The lid lock of a laboratory centrifuge has a hook that swings on a fixed post. This brief covers the post. Distances run backwards from the rear face of the lock's bracket.

- The bracket is 2 mm sheet with a 6.2 mm hole, free on both sides.
- The hook is a 4 mm plate with an 8 mm bore. It must run between 14 and 18 mm, and swing freely through 22.6 degrees.
- A second plate, from 18.4 to 20.4 mm, has an 8.3 mm hole in line, to carry the post's free end. Hook and plate are slipped on from behind.
- If a rotor fails, the hook may pull the post upwards with 4 kN. It must not let go, though it need not work afterwards.
- The lock opens and shuts once a run, for 50,000 runs. Damp from cleaning may reach it.
- Make 800 a year.

The pull decides this part. It acts 16 mm behind the bracket, so a post held only there would put 4,000 x 0.016 = 64 N m into 2 mm sheet. I therefore run the journal on to 22 mm, through the second plate. That plate then takes about 4,000 x 16 / 19.4 = 3.3 kN.

The journal is 7.94 mm thick, for 0.06 mm of play in the hook. Between hook and plate it bends with 3,300 x 3.4 = 11,200 N mm, or about 230 MPa. That is near the yield of soft 303, which I accept for an accident after which the lock is replaced.

A 12 mm collar, 13.8 mm long, sets the hook's place with 0.2 mm to spare and gives the post a broad foot on the sheet. The M6 end is 10 mm long, enough for the sheet and a lock nut. Its relief lies inside the sheet's thickness. A 1 mm taper at the free end leads the hook on.

Stainless 303 turns well and needs no plating on the running surface.

The part in FreeCAD (millimetres):

```python
"""Hook post."""

import FreeCAD as App
import Part
from FreeCAD import Vector

POST_PROFILE = [(2.4, -10), (3, -9.4), (3, -1.5), (2.3, -1.5), (2.3, 0), (6, 0), (6, 13.8), (3.97, 13.8), (3.97, 22), (3.47, 23)]

profile = [(0, POST_PROFILE[0][1]), *POST_PROFILE, (0, POST_PROFILE[-1][1])]
points = [Vector(x, 0, z) for x, z in profile]

face = Part.Face(Part.makePolygon(points + [points[0]]))
body = face.revolve(Vector(0, 0, 0), Vector(0, 0, 1), 360)

result = body
Part.show(result)
```
